- Fixes a wheel gearmotor to the floor plate of a 2.3 kg robot.
- Datum: the motor's axis and the face on which its gearbox seats.
- Motor: gearbox 37 mm across; neck M14 x 1.5, 13 mm long, with a nut 7 mm thick and 21 mm across flats.
- Floor plate 30 mm below the axis, roof plate 30 mm above it.
- Plate screws: M3, 26 mm to each side of the axis, 3 and 10 mm from the seat on the motor's side.
- A cradle carries the motor's can from below, 31.5 mm behind the seat.
- The wheel's middle is 43 mm in front of the seat. It brings 10 N upward and 0.36 N m of torque; its hub begins 17.5 mm out.
- Twenty a year, used indoors.

About the cradle, the wheel pulls on the plate screws, 25 mm away on average, with 10 x 74.5 / 25 = 30 N. The torque adds 0.36 / 0.052 = 7 N on one side, so the worse pair of screws holds about 22 N. Printed PETG carries that easily.

The neck sets the wall: 13 mm less the 7 mm nut leaves 6 mm, so the nut has its full thread. The bore is 14.4 mm.

The wall is 59 mm wide, with straight sides down to the plate and a round top. It ends 0.5 mm under the roof, so a roof that is pressed down lands on it.

Two lugs, 5 mm thick, run 14 mm back beside the gearbox and take two screws each. They widen toward the wall, where the load enters.

The bracket prints on the face that the nut bears on, with the lugs upright. That face comes out flat, and the lugs need no supports.

CAD program (CadQuery, mm):

```python
"""Motor bracket. About the motor's axis; the motor seats on z = 0 and lies at +z, the plate is at -y."""

import cadquery as cq

PLAY = 0.2  # all round the motor's neck in its bore
LEAD_IN = 0.4
M3_CLEAR = 3.4
GAP = 60  # between the plates
BRACKET_Y, BRACKET_T, BRACKET_W = 90, 6, 59
LUG_L, LUG_H, LUG_TIP, LUG_ROOT = 14, 5, 10, 14
BOLT_X = 26
BOLT_YS = (80, 87)
NECK_D = 14

foot = -GAP / 2
edge = BRACKET_W / 2

bracket = (
    cq.Workplane("XY")
    .moveTo(-edge, foot)
    .lineTo(edge, foot)
    .lineTo(edge, 0)
    .threePointArc((0, edge), (-edge, 0))
    .close()
    .pushPoints([(0, 0)])
    .circle(NECK_D / 2 + PLAY)
    .extrude(-BRACKET_T)
    .edges("%CIRCLE")
    .edges(cq.selectors.RadiusNthSelector(0))
    .chamfer(LEAD_IN)
)

lug = (
    cq.Workplane("XZ", origin=(0, foot, 0))
    .polyline([(edge, 0), (edge, LUG_L), (edge - LUG_TIP, LUG_L), (edge - LUG_ROOT, 0)])
    .close()
    .pushPoints([(BOLT_X, BRACKET_Y - y) for y in BOLT_YS])
    .circle(M3_CLEAR / 2)
    .extrude(-LUG_H)
)

result = bracket.union(lug).union(lug.mirror("YZ"))
```
